- Job: hold two 3 mm acrylic plates at right angles. A contest robot has seven such corners: four between deck and end walls, one under a board's carrier, two under gearbox shelves.
- Datum: the inner corner line of the two plates, and the middle of the joint along it.
- Each plate has two holes for M3 screws, 10 to either side of the middle and 7.5 from the corner line.
- In the corner lie the screw heads of one plate and the nuts of the other; under the shelves, the heads of both. Heads are 5.6 across and 2.4 high; nuts 5.5 across flats and 2.4 high.
- At the carrier, a circuit board begins 17 above the deck, 5 off the plate.
- At the deck, a wheel motor's can, 35.8 across, lies along each corner. At the end wall where it comes nearest, its axis is 20.7 from the wall and 19 above the deck.
- Worst load: a gearbox's 0.4 N·m, which tries to tilt one plate about an axis square to the corner line.
- Dry indoor use; taken apart now and then.

Seven equal corners that must come apart rule out cement, so I saw them from stock aluminium angle and drill them. A 12 × 12 × 1.5 section stays below the circuit board, which starts at 17.

The length is 36, which leaves 8 from each hole's centre to the end. Both legs carry the same pair of 3.4 holes, at ±10 and 7.5 from the heel, so the piece fits either way round. Opposite holes share a station along the angle, so I check the corner: a head in one leg starts 7.5 − 2.8 = 4.7 from the other leg's outer face, and the nut or head there ends at 1.5 + 2.4 = 3.9. They clear each other. The wheel motor is closer: the edge of a deck screw's head, 10.3 from the wall and 3.9 up, is √(10.4² + 15.1²) = 18.3 from the motor's axis, and the can reaches 17.9. That leaves about 0.5, which a 2 mm wall would use up, so the section stays at 1.5.

If one angle took the whole 0.4 N·m, its two screws, 20 apart, would each see 20 N. That is little for M3.

The part in CadQuery (millimetres):

```python
"""Long angle."""

import cadquery as cq

M3_CLEAR = 3.4
ANGLE_LEG, ANGLE_WALL, ANGLE_GAUGE = 12, 1.5, 7.5  # the gauge runs from the heel to the holes
LONG_ANGLE, LONG_SPREAD = 36, 10  # two holes in each leg


def pair(middle, spread):
    return middle - spread, middle + spread


length = LONG_ANGLE
first = pair(0, LONG_SPREAD)
second = pair(0, LONG_SPREAD)
leg = ANGLE_LEG
wall = ANGLE_WALL
gauge = ANGLE_GAUGE

angle = (
    cq.Workplane("XY")
    .polyline([(0, 0), (leg, 0), (leg, wall), (wall, wall), (wall, leg), (0, leg)])
    .close()
    .extrude(length / 2, both=True)
)

for plane, heights in (("XZ", first), ("YZ", second)):
    holes = (
        cq.Workplane(plane)
        .pushPoints([(gauge, z) for z in heights])
        .circle(M3_CLEAR / 2)
        .extrude(wall, both=True)
    )
    angle = angle.cut(holes)

result = angle
```
